Needed 120 times a year, this forearm of a toy robot joins elbow and wrist, both posed by hand and both holding by themselves. At the elbow axis, the datum, it takes an upper arm 9 mm wide and 9 mm deep that ends 4.5 mm below the axis, its lower back corner cut off by 3.5 mm, with a 45° cone on each side, 3.1 mm in radius at its foot and 1.2 mm high. From 6.5 mm above the axis up, a 1 mm plate on each side widens the arm to 11 mm, and the cheeks must stay clear of these plates as it bends. The elbow must bend at least 80° forward, stop near straight and hold 3 N mm. At the wrist, 25.2 mm below and 0.8 mm ahead, the fist's peg enters from below, 5.5 mm thick and 8.4 mm long, with a 0.3 mm deep groove centred 3.6 mm in and a flat along its back 2.2 mm from its axis, and it must turn all the way round and hold 1 N mm.

Both joints need springs, and they must not share one. I print the forearm solid in PETG, on its back, so that the springs bend mainly along the layers.

The front is scooped out for the bending arm, which leaves a 2.2 mm cheek on each side. A 0.6 mm slit beside each cheek runs 17.5 mm down from the elbow axis and makes the whole cheek a long spring. The cones spread each by 0.3 mm. At an estimated 3.3 N the elbow slips at 2 × 0.35 × 4.7 × 2.5 = 8.2 N mm.

Ledges on the cheeks, behind the arm, stop it near straight. Their faces slope by 20°, so a forced arm spreads the cheeks and clicks out.

At the wrist a tongue in the back, 12 mm long and 1.9 to 1 mm thick, presses a saddle into the peg's groove. As the peg's flat turns past one flank of the saddle, the saddle's floor takes over.

The part in CadQuery (millimetres):

```python
"""Forearm."""

from math import cos, radians, sin, tan
import cadquery as cq

RUN = 0.15  # round a peg that turns
GAP = 0.3  # between faces that pass each other
SLIT, SWING = 0.6, 1.4  # round a springy tongue, and behind its tip
LEAD = 0.4  # lead-in at the mouths of bores and pockets
FOREARM = 25.2  # elbow to wrist
CATCH = 0.3  # a cheek bends so much further while its ball or cone clicks in or out
SEAT_WALL, SEAT_RELIEF = 60, 0.2  # a seat is a steep countersink, which grips its ball or cone on the rim alone; the least room over its floor
PEG_D, PEG_LENGTH, PEG_GROOVE = 5.5, 8.4, 3.6
TONGUE_INNER, TONGUE_T, TONGUE_TIP, TONGUE_LENGTH, TONGUE_REACH, TONGUE_TRAVEL = 6.1, 1.9, 1, 12, 2.6, 0.4
PAD_W, PAD_CROWN, PAD_VEE, PAD_LIP = 4, 20, 45, 0.6  # a saddle's length, the slope of its crowned flanks, how far round the peg each bears, and how far it runs on
PAD_PLAY, PAD_FLOOR = 0.2, 0.05  # how far it tips toward the mouth as its tongue bends, and the room between its floor and the peg before that (the groove, once it is seated, if the peg has a flat)
GROOVE_D = 0.3
PEG_NOSE = 1.2  # length of the lead-in
ELBOW_R, ELBOW_DEPTH, ELBOW_TRAVEL = 3.1, 0.6, 0.3
ARM_W = 9
ARM_D = 9
FOREARM_W, FOREARM_TOP, FOREARM_CORNER = 14, 3.6, 1
FOREARM_FRONT, FOREARM_BACK = 6, 7.2  # from the elbow's axis
WRIST_Y = -0.8  # the wrist lies forward of the elbow, to leave room for its tongue
CHEEK_SLOPE = (-1.5, -1.9)  # the sloped front of a cheek: y at its top, z at its foot
SCOOP_KNEE, SCOOP_END = -7.6, -17.8
SCOOP_FLOOR = ARM_D / 2 + GAP  # the web's face
CHEEK_SLIT, CHEEK_ROOT = 0.6, -17.5  # a slit along each side of the scoop, and where it ends: it frees the cheek as a long spring that bends along the layers
ELBOW_LEDGE = 4.4  # how far a ledge at the top of each cheek reaches behind the arm, as the stop when straight
LEDGE_DRAFT = 20  # the slope of a ledge's face: a forced arm spreads the cheeks and clicks out, where it would jam on a square face
THROUGH = 30
WRIST = (0, WRIST_Y, -FOREARM)


def both_sides(half):
    """The whole of an outline that is symmetric about its second axis."""
    return [*half, *[(-u, v) for u, v in reversed(half) if u]]


def ruled_loft(sections):
    """A solid with straight flanks through polygons, each a list of points in space."""
    return cq.Solid.makeLoft([cq.Wire.makePolygon(points, close=True) for points in sections], True)


def peg_bore():
    """The bore for the wrist's peg. All its play lies toward the back."""
    r, end = PEG_D / 2 + RUN, PEG_LENGTH + GAP
    return (
        cq.Workplane("YZ", origin=(0, WRIST_Y + RUN, -FOREARM))
        .polyline([(0, 0), (r + LEAD, 0), (r, LEAD), (r, end - PEG_NOSE), (r - LEAD, end), (0, end)])
        .close()
        .revolve(360, (0, 0), (0, 1))
    )


def saddle_face():
    """From the peg's axis to the face of its free saddle."""
    return (PEG_D / 2 - GROOVE_D) * cos(radians(PAD_VEE)) - PAD_LIP * sin(radians(PAD_VEE)) - TONGUE_TRAVEL


def saddle_vee(at):
    """The notch of a saddle, with the crests of its flanks at z = at. Its floor is a third crest in the groove."""
    crest, rise, vee = PEG_D / 2 - GROOVE_D, PAD_W / 2 * tan(radians(PAD_CROWN)), radians(PAD_VEE)
    sections = []
    for z, r in ((at - PAD_W / 2, crest + rise), (at, crest), (at + PAD_W / 2, crest + rise)):
        apex, floor = r / cos(vee) - TONGUE_TRAVEL, r - TONGUE_TRAVEL + PAD_FLOOR
        sections.append([(side * (apex - y) / tan(vee), y, z) for y, side in ((floor, -1), (floor, 1), (-PEG_D, 1), (-PEG_D, -1))])
    return ruled_loft(sections)


def countersink(rim, face, floor, wall=SEAT_WALL):
    """Half the section (radius, height) of a seat."""
    return [(0, face), (rim, face), (rim - (floor - face) / tan(radians(wall)), floor), (0, floor)]


def cone_section(inward=0):
    """Half the outline (radius, height) of the arm's two cones, each moved inward by so much."""
    foot, high = ARM_W / 2 - inward, GAP + ELBOW_TRAVEL + ELBOW_DEPTH
    return [(ELBOW_R - high, -foot - high), (ELBOW_R, -foot), (ELBOW_R, foot), (ELBOW_R - high, foot + high)]


w, d, room = FOREARM_W / 2, FOREARM_FRONT, ARM_W / 2 + GAP
part = (
    cq.Workplane("YZ")
    .polyline([(-d, -FOREARM), (FOREARM_BACK, -FOREARM), (FOREARM_BACK, FOREARM_TOP), (CHEEK_SLOPE[0], FOREARM_TOP), (-d, CHEEK_SLOPE[1])])
    .close()
    .extrude(w, both=True)
    .faces("<Z")
    .edges("|Y")
    .chamfer(FOREARM_CORNER)
)
scoop = (
    cq.Workplane("YZ")
    .polyline([(-d, SCOOP_END), (SCOOP_FLOOR, SCOOP_KNEE), (SCOOP_FLOOR, FOREARM_TOP), (-d, FOREARM_TOP)])
    .close()
    .extrude(room, both=True)
)
cheek_slits = (
    cq.Workplane("XZ")
    .pushPoints([(side * (room - CHEEK_SLIT / 2), CHEEK_ROOT / 2) for side in (-1, 1)])
    .slot2D(-CHEEK_ROOT, CHEEK_SLIT, 90)
    .extrude(THROUGH, both=True)
)
# the web ends under the ledges
web_end = (
    cq.Workplane("XZ")
    .polyline(both_sides([(room, -SLIT), (room, 0), (room - ELBOW_LEDGE, 0), (room - ELBOW_LEDGE, FOREARM_TOP)]))
    .close()
    .extrude(THROUGH, both=True)
)
edge, tip = ARM_W / 2 - ELBOW_TRAVEL, room - ELBOW_LEDGE  # the draft begins where the arm's edge stands between the spread cheeks
ledge_draft = (
    cq.Workplane("XY")
    .polyline(both_sides([(edge, SCOOP_FLOOR), (tip, SCOOP_FLOOR + (edge - tip) * tan(radians(LEDGE_DRAFT)))]))
    .close()
    .extrude(FOREARM_TOP)
)
part = part.cut(scoop).cut(cheek_slits).cut(web_end).cut(ledge_draft)

# the seats for the arm's cones, and the grooves to them, which deepen toward the cheeks' top edge
seat = countersink(ELBOW_R - GAP - ELBOW_TRAVEL, room, room + ELBOW_TRAVEL + ELBOW_DEPTH + SEAT_RELIEF)
for way in (-1, 1):
    part = part.cut(cq.Workplane("XY").polyline([(way * x, r) for r, x in seat]).close().revolve(360, (0, 0), (1, 0)))
steps = [(0, ELBOW_TRAVEL + CATCH), (ELBOW_R - ELBOW_DEPTH, ELBOW_TRAVEL + CATCH), (FOREARM_TOP, ELBOW_TRAVEL)]
part = part.cut(ruled_loft([[(x, y, z) for y, x in both_sides(cone_section(inward))] for z, inward in steps]))

# the wrist's bore with its tongue, and on that the saddle that runs in the peg's groove
at, face = PEG_GROOVE + PAD_PLAY, saddle_face()
start, end = at - PAD_W / 2, at + PAD_W / 2
root, outer = at + TONGUE_LENGTH, TONGUE_INNER + TONGUE_T
neck = outer - TONGUE_TIP
tongue_room = (
    cq.Workplane("YZ", origin=WRIST)
    .polyline([(TONGUE_INNER - SLIT, root), (neck - SLIT, end + SLIT), (face - SLIT, end + SLIT), (face - SLIT, start - SLIT), (outer + SWING, start - SLIT), (outer + SLIT, root)])
    .close()
    .extrude(TONGUE_REACH + SLIT, both=True)
)
tongue = (
    cq.Workplane("YZ", origin=WRIST)
    .polyline([(TONGUE_INNER, root), (neck, end), (neck, start), (outer, start), (outer, root)])
    .close()
    .extrude(TONGUE_REACH, both=True)
)
saddle = (
    cq.Workplane("XY")
    .box(2 * TONGUE_REACH, outer - face, PAD_W, centered=(True, False, False))
    .translate((0, face, start))
    .cut(saddle_vee(at))
    .translate(WRIST)
)
part = part.cut(peg_bore()).cut(tongue_room).union(tongue).union(saddle)

# the slit runs out at the wrist, so that a blade can clear it
blade_slit = (
    cq.Workplane("XY")
    .box(SLIT, FOREARM_BACK - WRIST_Y, start - SLIT, centered=(True, False, False))
    .translate(WRIST)
)
result = part.cut(blade_slit)
```
